The outer end of a quadcopter's arm, a carbon tube 22 mm outside and 18 mm inside, must be closed, and this part does it while letting three 3 mm motor leads out. Measured from the centre of the tube's end, they rise to an 11 mm hole in the motor's base 9 mm farther out and 31 mm up, through a 27 mm wide notch in the motor's plate. A 3 mm pin comes down through the tube 17.5 mm inside its end, to 5.7 mm above the axis. The part also carries a lamp that shines outward and 30° below level: a 12 x 15 x 1 mm board, fed by a 1.6 mm lead through the tube, behind a 15 x 17 x 2 mm lens, whose 2.2 x 6.5 mm tapping screw sits 8.5 mm below the lens's centre. Rain gets in from above; 800 a year.

The leads must turn a right angle inside a closed body, with a slanted pocket beside them. Nylon powder printing makes that in one piece of PA12 and needs no tool.

A spigot 17.7 mm across and 22 mm long is bonded into the tube, and the pin passes through its upper wall. Its 15 mm bore passes the leads into a chimney of 12 x 15.6 mm, open at the top. The chimney ends 28 mm above the axis, which leaves 3 mm under the motor. The body is 22 mm wide like the tube and has 2.5 mm on each side in the plate's notch.

The lamp's face is cut at the required slant. The lens lies flush in a 2 mm recess, with the board in a pocket 5 mm deep. A small boss below gives the lens screw its thread. If the boss stopped at the bore, the screw's hole would open into it 5.5 mm below the face, and the point would stand 1 mm out beside the motor leads. So the boss runs on into the bore, 8 mm deep in all, and its hole ends at 7 mm, 0.5 mm beyond the point.

Rain that falls down the inner third of the chimney leaves through a 2.5 mm hole in the floor. The rest falls into the opening behind the lamp board, which slopes 30° down toward the board, and would stand there 1.3 mm deep. So a groove 11 mm wide, with its floor 0.4 mm below the opening's low corner, leads it into the bore and to the hole. On its way it still runs over the live board. So once the lamp's lead is soldered, the board is pressed into its pocket on a bead of neutral-cure silicone, which fills the 0.2 mm gap round its edges. Then, through the chimney, its back is covered with 1 mm of the same silicone, and the groove is left open. The model below is of the printed part alone, without this silicone.

The part in OpenSCAD (millimetres):

```openscad
// Arm tip. Shuts the tube, leads the phase wires up to the motor and holds the navigation lamp.

$fn = 96;
eps = 0.01;

MOTOR_R = 550;
SHEET = 2;
TUBE_D = 22;
ARM_WALL = 2;
TUBE_TO = 574;
PIN_D = 3;
CLAMP_X = 6.5;
MOUNT_PIN_R = MOTOR_R + CLAMP_X;
TIP_OUT = 20;
TIP_TOP = 28;
TIP_SPIGOT = 22;
LAMP_AT = [15, -2.5];
LAMP_DIP = 30;
LENS_SIZE = [15, 17];
LAMP_BOARD = [12, 15];
LAMP_DEEP = 5;
LENS_SCREW = 8.5;
LENS_SCREW_D = 2.2;

half = TUBE_D / 2;
spigot_r = half - ARM_WALL - 0.15;
corner_r = 3;
spigot_chamfer = 0.6;

// A hole down from the origin, open at the top.
module blind(d, depth) {
    translate([0, 0, -depth]) cylinder(d = d, h = depth + eps);
}

// A box between the limits x, y and z.
module block(x, y, z) {
    translate([x[0], y[0], z[0]])
        cube([x[1] - x[0], y[1] - y[0], z[1] - z[0]]);
}

// The lamp's face, with z pointing out of it.
module lamp_place() {
    translate([LAMP_AT[0], 0, LAMP_AT[1]]) rotate([0, 90 + LAMP_DIP, 0]) children();
}

module head() {
    rotate([90, 0, 90]) linear_extrude(TIP_OUT) hull() {
        for (side = [-1, 1])
            translate([side * (half - corner_r), corner_r - half]) circle(corner_r);
        translate([-half, 0]) square([TUBE_D, TIP_TOP]);
    }
}

module spigot() {
    rotate([0, 90, 0]) rotate_extrude() polygon([
        [0, -TIP_SPIGOT],
        [spigot_r - spigot_chamfer, -TIP_SPIGOT],
        [spigot_r, spigot_chamfer - TIP_SPIGOT],
        [spigot_r, 1],
        [0, 1]
    ]);
}

difference() {
    union() {
        difference() {
            union() {
                head();
                spigot();
            }
            translate([-TIP_SPIGOT - eps, 0, 0]) rotate([0, 90, 0])
                cylinder(r = 7.5, h = TIP_SPIGOT + 6 + eps);
        }
        // runs on into the bore, and keeps the screw's point from the leads
        lamp_place() translate([LENS_SCREW, 0, -8])
            cylinder(r = LENS_SCREW_D + 0.3, h = 8 + 1);
    }

    // the sloping lamp face
    lamp_place() translate([-50, -50, 0]) cube(100);

    block([2, 14], [-7.8, 7.8], [1, TIP_TOP + eps]);
    block([4, 8.3], [-5.5, 5.5], [-4.6, -2]); // leads rain from behind the lamp board into the bore
    translate([MOUNT_PIN_R - TUBE_TO, 0, half]) blind(PIN_D + 0.3, half);
    translate([2, 0, 0]) blind(2.5, TUBE_D); // lets rain out

    lamp_place() {
        for (pocket = [[LENS_SIZE, 0.3, SHEET], [LAMP_BOARD, 0.4, LAMP_DEEP], [LAMP_BOARD, -2.4, 10]]) {
            high = pocket[0][0] + pocket[1];
            wide = pocket[0][1] + pocket[1];
            deep = pocket[2];
            block([-high / 2, high / 2], [-wide / 2, wide / 2], [-deep, eps]);
        }
        translate([LENS_SCREW, 0, 0]) {
            blind(LENS_SCREW_D + 0.3, SHEET);
            blind(LENS_SCREW_D - 0.5, 7);
        }
    }
}
```
